We need the toggle by which the motor drive works a 400 V breaker. Radii count from the pivot of the steel lever inside.

- Seat: an insulating shield, its outside at radius 69.5 mm. A stub 11 × 6 mm, long side parallel to the pivot, rises from it to 77, with a 3.2 mm hole. In line below, the lever holds an M3 nut, 62.5 to 64 out.
- Drive: an earthed swing arm of 3 mm steel surrounds the toggle with a window 18 mm wide and 13 mm in the direction of motion. It pushes 88 to 96 mm out. At both ends of the 42° travel it leans 27° to the toggle; in the middle its outer face is at 97.5.
- Front cover: 104.5 mm out.

The breaker resists with up to 5 N m, so 5 / 0.088 = 57 N, both ways. The lever stands among live parts, near heaters at 110 °C. Yearly need: 6,000.

The toggle has to pass 57 N from an earthed arm to a lever among live parts, so it must insulate and stay stiff when warm. BMC does both, and 6,000 a year pay for a press mould.

It is 16 × 10 mm at the foot. Thickness is limited by the leaning window: 13 × cos 27° − 3 × sin 27° = 10.2 mm passes. The tip at radius 102 stays 4.5 mm beyond the arm in mid-travel and 2.5 mm short of the cover.

A socket 7.5 mm deep fits over the stub with 0.1 mm of play, so the stub takes the side load and one M3 screw only clamps. If the hollow foot alone carried the bending, it would see 52 × 26.5 / 208 = 6.6 MPa.

The screw's seat is at 87, so a standard 25 mm screw ends at 62, just through the nut. Its head lies deep in a well, whose wall keeps it from the arm. All side faces have 0.6° of draft, and the well and the hole from the foot meet at the screw's seat.

CAD program (CadQuery, mm):

```python
"""Toggle."""

import cadquery as cq

DRAFT = 0.6
RUN = 0.1  # play of the socket over the stub
CLEARANCE = {3: 3.4, 3.5: 3.9, 4: 4.5, 5: 5.5, 6: 6.6, 10: 11}
SHIELD_R = 67
SHIELD_T = 2.5
TOGGLE_W, TOGGLE_T, TOGGLE_R = 16, 10, 102
STUB, STUB_R, TOGGLE_SEAT = (11, 6), 77, 87


def pad(width, height, radius):
    return cq.Sketch().rect(width, height).vertices().fillet(radius)


def front(z):
    """A workplane at radius z from the lever's pivot, looking outward."""
    return cq.Workplane("XY", origin=(0, 0, z))


def back(z):
    """A workplane at radius z from the lever's pivot, looking to the pivot."""
    return cq.Workplane(cq.Plane(origin=(0, 0, z), xDir=(1, 0, 0), normal=(0, 0, -1)))


foot = SHIELD_R + SHIELD_T
toggle = (
    front(foot)
    .placeSketch(pad(TOGGLE_W, TOGGLE_T, 2))
    .extrude(TOGGLE_R - foot, taper=DRAFT)
    .faces(">Z")
    .edges()
    .fillet(1)
)
stub = back(STUB_R).placeSketch(pad(*(size + RUN for size in STUB), 1)).extrude(STUB_R - foot, taper=-DRAFT)
head = back(TOGGLE_R).circle(6.3 / 2).extrude(TOGGLE_R - TOGGLE_SEAT, taper=DRAFT)
screw = front(STUB_R).circle(CLEARANCE[3] / 2).extrude(TOGGLE_SEAT - STUB_R, taper=DRAFT)

result = toggle.cut(stub).cut(head).cut(screw)
```
